This is the pressure shell round the stages of a drinking-water pump, closed at the inlet end. Measure from the closed end's outer face and the shaft axis.
- Rated 16 bar, proof 24 bar.
- A clamping flange cups the closed end in a 126.3 mm pocket with an 8.15 mm corner radius. Four bolts press it on with 10 kN each.
- The open rim seats at 78 mm on a motor flange, in a 129.3 mm bore.
- A 3 mm O-ring on a 120.4 mm cover plate seals inside the rim, centred at 76 mm.
- Stage plates 121.6 mm across slide in from the open end.
- Welded on: inlet port, 31.8 mm spigot, on the axis; filling boss, 24.8 mm spigot, 37.5 mm above it; outlet port, 26 mm bore, pointing up at 34 mm.
- 20,000 a year.

A seamless cup needs welds only at its ports and filling boss. I draw it in two steps from 304 sheet, which needs no coating in drinking water.

The wall is 2 mm. At 24 bar the hoop stress is 2.4 x 62.5/2 = 75 MPa. The clamp takes the 28 kN end thrust, so the wall isn't stretched lengthwise: the other 12 kN of the bolts' 40 kN still squeezes its 780 mm² by 15 MPa. Beside the outlet hole the stress could therefore reach 3 x 75 + 15 = 240 MPa or more, above the 210 MPa or so at which soft 304 yields, which needs proof testing. The closed corner has an 8 mm outer radius, which suits drawing and sits in the clamp's pocket, so the bolts push straight into the wall.

The main bore is 122 mm, 0.2 mm clear of the stage plates all round. That would leave only 0.8 mm for the O-ring, so the last few millimetres are belled to 125 mm. The gap becomes 2.3 mm and squeezes the 3 mm cord by 23%. A bevel inside the rim leads the ring in. The rim still has about 560 mm² to carry 40 kN, or 71 MPa. Port holes are cut after drawing so that they stay round.

CAD program (build123d, mm):

```python
"""Sleeve."""

from build123d import *

PORT_BORE = 26
PORT_SPIGOT = 32
PLUG_R = 37.5
BOSS_SPIGOT = 25
OUTLET_X = 70
OUTLET_H = 90
SLEEVE_X, SLEEVE_R, SLEEVE_T, SLEEVE_L, SLEEVE_CORNER, BELL_R = 36, 63, 2, 78, 8, 64.5
BELL_LEAD = (0.6, 1)
DOWN = (Align.CENTER, Align.CENTER, Align.MAX)
CUT = Mode.SUBTRACT


def bore(d, depth):
    """A hole into the face at each current location."""
    Cylinder(d / 2, depth, align=DOWN, mode=CUT)


def turned(*outline):
    """The solid of revolution of (radius, z) corners; a third number rounds its corner."""
    with BuildPart() as part:
        with BuildSketch(Plane.XZ) as section:
            Polygon(*[corner[:2] for corner in outline], align=None)
            for r, z, radius in (corner for corner in outline if len(corner) == 3):
                fillet(section.vertices().sort_by_distance((r, z))[0], radius)
        revolve(axis=Axis.Z)
    return part.part


def drawn(path, thickness, radii):
    """A round pressing: the (radius, z) corners of its middle line, and the inner radius of each bend."""
    with BuildPart() as part:
        with BuildSketch(Plane.XZ):
            with BuildLine():
                FilletPolyline(path, radius=[r + thickness / 2 for r in radii])
            trace(line_width=thickness)
        revolve(axis=Axis.Z)
    return part.part


SLEEVE = ([(0, SLEEVE_T / 2), (SLEEVE_R - SLEEVE_T / 2, SLEEVE_T / 2), (SLEEVE_R - SLEEVE_T / 2, SLEEVE_L - 9.5),
           (BELL_R - SLEEVE_T / 2, SLEEVE_L - 6), (BELL_R - SLEEVE_T / 2, SLEEVE_L)], SLEEVE_T, (SLEEVE_CORNER - SLEEVE_T, 4, 4))
BELL_MOUTH = [(BELL_R - SLEEVE_T + BELL_LEAD[0], SLEEVE_L), (BELL_R - SLEEVE_T - BELL_LEAD[0], SLEEVE_L - 2 * BELL_LEAD[1])]

with BuildPart() as part:
    add(drawn(*SLEEVE))
    add(turned((0, SLEEVE_L), *BELL_MOUTH, (0, BELL_MOUTH[1][1])), mode=CUT)  # leads the O-ring in
    Hole(PORT_SPIGOT / 2)
    with Locations((0, PLUG_R)):
        Hole(BOSS_SPIGOT / 2)
    with Locations(Plane((0, OUTLET_H, OUTLET_X - SLEEVE_X), z_dir=(0, 1, 0))):
        bore(PORT_BORE, 40)

result = part.part
```
